- Job: the fixed case of a 1U rack drawer for optical fibre; it carries the drawer and hangs from two ears.
- Datum, mm: x from the centre line, y back from the drawer plate's front, z up from the inner floor.
- Drawer: underside z 1; its plate's ends, to x ±212, must stop with their backs at y 1.2. M3 screws at x ±201, z 20.55 hold it.
- Slide guides: feet at x ±186.2 to 200.2; end tabs at y 2.6 and 228.6, x ±198.2 to 212.7, z 4.5 to 16.
- Ears: on x ±215, M4 at y 10, 28, 60, 78, z 11.55 and 29.55.
- Cover: flanges at x ±213.6, M3 at y 98, 215, z 33.8; rests at z 41.1, y 230.
- Rear: cable fittings 29 across at x ±150, z 20.55 pass out to y 247; a 3.6 lead leaves at x 80. M6 earth at x 45.
- Load: 25 N·m to the ears. Indoors, 4,000 a year.

The case needs wide flat walls, many threads and a stop at the front, at a volume too small for large dies. I punch one blank of 1.2 mm DC01, fold it on the brake and powder coat it, with threads and earth face masked.

Sides and rear wall fold up from the floor. A tab folds in from each side at y 1.2: it stops the drawer plate and takes the M3 clinch nut. The guides' end tabs are welded to its back and to the rear wall, so the load reaches the walls and not the floor alone.

A bare 1.2 mm wall is too thin for M4, so the ear threads sit in collars 1.3 high, which give 2.5 mm of thread. The rear wall has a gap from x 65 to 170 on each side, wide enough for cable fitting and lead. The floor's edge there is hemmed, because the cable slides over it.

The model, in FreeCAD:

```python
"""Housing. Here z counts from the floor's underside, 1.2 below the brief's datum; x and y are the brief's."""

import FreeCAD as App
import Part
from FreeCAD import Vector

T, BEND_R = 1.2, 0.8
KNEE = T + BEND_R  # from a flange's outer face to where its bend starts
LAP = 10  # how far a flange's section runs on into the panel that carries it
COLLAR_H = {3: 1.1, 4: 1.3}  # height of a tapped collar by its thread
LATCH_NUT_HOLE = 4.2
EARTH_NUT_HOLE = 8.7
HEM_L, HEM_R, RELIEF_W, RELIEF_L = 8, 0.6, 1.5, 2.6
WIDTH, DEPTH, HEIGHT = 430, 230, 43.5
SIDE_X, WALL_H, MID_Z = WIDTH / 2, HEIGHT - T, HEIGHT / 2
FLOOR_Y = 2 * T + BEND_R  # floor and sides start behind the front plate and the latch tabs
TAB_X, TAB_Z = 196, (4, 35)  # inner edge, bottom and top of a latch tab
GAP_X = (65, 170)  # the cables follow the drawer through two gaps in the rear wall
EARTH_X = 45
COVER_SCREW_Y, COVER_SCREW_Z, COVER_HOLE = (98, 215), 35, 4
EAR_SCREW_Y = (10, 28)
EAR_SCREW_DZ = 9
EAR_SETBACK = 50  # a second set of tapped holes lets the ears move back
KNOB_X = 201
SIDES = (-1, 1)
EAR_HOLES = [(y, s * EAR_SCREW_DZ) for y in EAR_SCREW_Y for s in SIDES]
EAR_COLLARS = [(y + back, MID_Z + z) for back in (0, EAR_SETBACK) for y, z in EAR_HOLES]

X, Y, Z = Vector(1, 0, 0), Vector(0, 1, 0), Vector(0, 0, 1)
XY = App.Rotation()
XZ = App.Rotation(X, 90)  # extrudes towards -y
YZ = App.Rotation(Vector(1, 1, 1), 120)  # extrudes towards +x


def folded(origin, rotation, start, end, length, t=T, r=BEND_R):
    """Bent sheet: its outer face runs along the placement's x from start, then along y to end."""
    (x0, y0), (x1, y1) = start, end
    centre = Vector(x1 - t - r, y0 + t + r, 0)
    outer_bend = Part.makeCircle(t + r, centre, Z, 270, 360)
    inner_bend = Part.makeCircle(r, centre, Z, 270, 360)
    side = Part.makePolygon(
        [Vector(x1, y0 + t + r, 0), Vector(x1, y1, 0), Vector(x1 - t, y1, 0), Vector(x1 - t, y0 + t + r, 0)]
    )
    base = Part.makePolygon(
        [Vector(x1 - t - r, y0 + t, 0), Vector(x0, y0 + t, 0), Vector(x0, y0, 0), Vector(x1 - t - r, y0, 0)]
    )
    profile = Part.Wire([outer_bend] + side.Edges + [inner_bend] + base.Edges)
    sheet = Part.Face(profile).extrude(Vector(0, 0, length))
    sheet.Placement = App.Placement(origin, rotation)
    return sheet


def hem(width):
    """An open hem under the sheet's edge, which runs along x from the origin."""
    r = HEM_R + T
    outer_bend = Part.Arc(Vector(0, r, 0), Vector(0, 0, -r), Vector(0, r, -2 * r)).toShape()
    lip = Part.makePolygon(
        [Vector(0, r, -2 * r), Vector(0, HEM_L, -2 * r), Vector(0, HEM_L, T - 2 * r), Vector(0, r, T - 2 * r)]
    )
    inner_bend = Part.Arc(Vector(0, r, T - 2 * r), Vector(0, T, -r), Vector(0, r, -T)).toShape()
    root = Part.makePolygon([Vector(0, r, -T), Vector(0, HEM_L, -T), Vector(0, HEM_L, 0), Vector(0, r, 0)])
    profile = Part.Wire([outer_bend] + lip.Edges + [inner_bend] + root.Edges)
    return Part.Face(profile).extrude(Vector(width, 0, 0))


gap = GAP_X[1] - GAP_X[0]

floor_and_side = folded(Vector(0, DEPTH - KNEE, 0), XZ, (0, 0), (SIDE_X, WALL_H), DEPTH - KNEE - FLOOR_Y)
rear = folded(Vector(0, 0, 0), YZ, (DEPTH - LAP, 0), (DEPTH, WALL_H), SIDE_X - KNEE)
cable_gap = Part.makeBox(gap, RELIEF_L, WALL_H, Vector(GAP_X[0], DEPTH - RELIEF_L, 0))
# the cable slides over a hem
cable_hem = (
    hem(gap - 2 * RELIEF_W).rotated(Vector(0, 0, 0), X, 180).translated(Vector(GAP_X[0] + RELIEF_W, DEPTH, 0))
)
latch_tab = folded(Vector(0, 0, TAB_Z[0]), XY, (TAB_X, T), (SIDE_X, LAP), TAB_Z[1] - TAB_Z[0])
# M4 collars for the ear
collars = [
    Part.makeCylinder((4 + T) / 2, COLLAR_H[4], Vector(SIDE_X - T, y, z), -X) for y, z in EAR_COLLARS
]
ear_holes = [Part.makeCylinder(4 / 2, 3 * T, Vector(SIDE_X, y, z), -X) for y, z in EAR_COLLARS]
cover_holes = [
    Part.makeCylinder(COVER_HOLE / 2, 3 * T, Vector(SIDE_X, y, COVER_SCREW_Z), -X) for y in COVER_SCREW_Y
]
latch_hole = Part.makeCylinder(LATCH_NUT_HOLE / 2, T, Vector(KNOB_X, T, MID_Z), Y)
earth_hole = Part.makeCylinder(EARTH_NUT_HOLE / 2, T, Vector(EARTH_X, DEPTH, MID_Z), -Y)

half = floor_and_side.fuse(rear).cut(cable_gap)
half = half.fuse([cable_hem, latch_tab] + collars).removeSplitter()
half = half.cut(ear_holes + cover_holes + [latch_hole])
housing = half.fuse(half.mirror(Vector(0, 0, 0), X)).cut(earth_hole).removeSplitter()

result = housing
Part.show(result)
```
